- Job: show the robot's state as an even band of coloured light, visible from every side.
- Datum: the robot's axis, and the top of the steel deck on which the part stands.
- Deck: radius 252.5 mm.
- Cover above: its lower edge is 25.1 mm over the deck, with an outer radius of 253.5 mm. The band should be flush with it.
- Eight blocks inside centre the part near its upper edge: their lips widen from a radius of 249.9 mm, 4 mm below that edge, to 250.5 mm level with it.
- LED tape: faces outward on a radius of 241.7 mm.
- No load but its own weight; bumped now and then by furniture.
- Wiped with disinfectant solution.
- Tooling: a simple form only, for 300 a year.

A moulded ring of half a metre needs a large tool for a very simple section. A strip of turquoise diffuser acrylic, 3 mm thick and about 1,580 mm long, bent hot round a drum, gives the same band with only the drum as tooling.

The outer radius is 253.5 mm, flush with the cover. The inner one is 250.5 mm, which leaves 0.6 mm to the centring blocks where their lips enter the ring, and nothing at its upper edge, where they just touch it. At 25 mm high the ring fills the gap but for 0.1 mm, so the cover traps it and no screw shows in the light.

Between tape and ring are 8.8 mm of air, in which the light of single LEDs spreads before the diffuser. The ends meet in one butt joint, cemented and turned to the back of the robot.

The model, in FreeCAD:

```python
"""Light ring, drawn at its height on the robot: z counts from the floor, and the deck's top lies at z = 333."""

import FreeCAD as App
import Part
from FreeCAD import Vector

BASE_R = 253.5
WALL = 3  # of all formed and rolled covers
SLOT_Z1 = 330
BUTT = 0.1
RING_Z1 = 358  # top of the light ring
DECK_T = 3
DECK_Z = SLOT_Z1 + DECK_T


def hoop(r, wall, z0, z1):
    """A rolled strip with its butt seam at the back."""
    base = Vector(0, 0, z0)
    outer = Part.makeCylinder(r, z1 - z0, base)
    inner = Part.makeCylinder(r - wall, z1 - z0, base)
    strip = outer.cut(inner).rotated(Vector(0, 0, 0), Vector(0, 0, 1), 90)
    butt = Part.makeBox(BUTT, 4 * wall, z1 - z0, Vector(-BUTT / 2, r - 2 * wall, z0))
    return strip.cut(butt)


diffuser = hoop(BASE_R, WALL, DECK_Z, RING_Z1)

result = diffuser
Part.show(result)
```
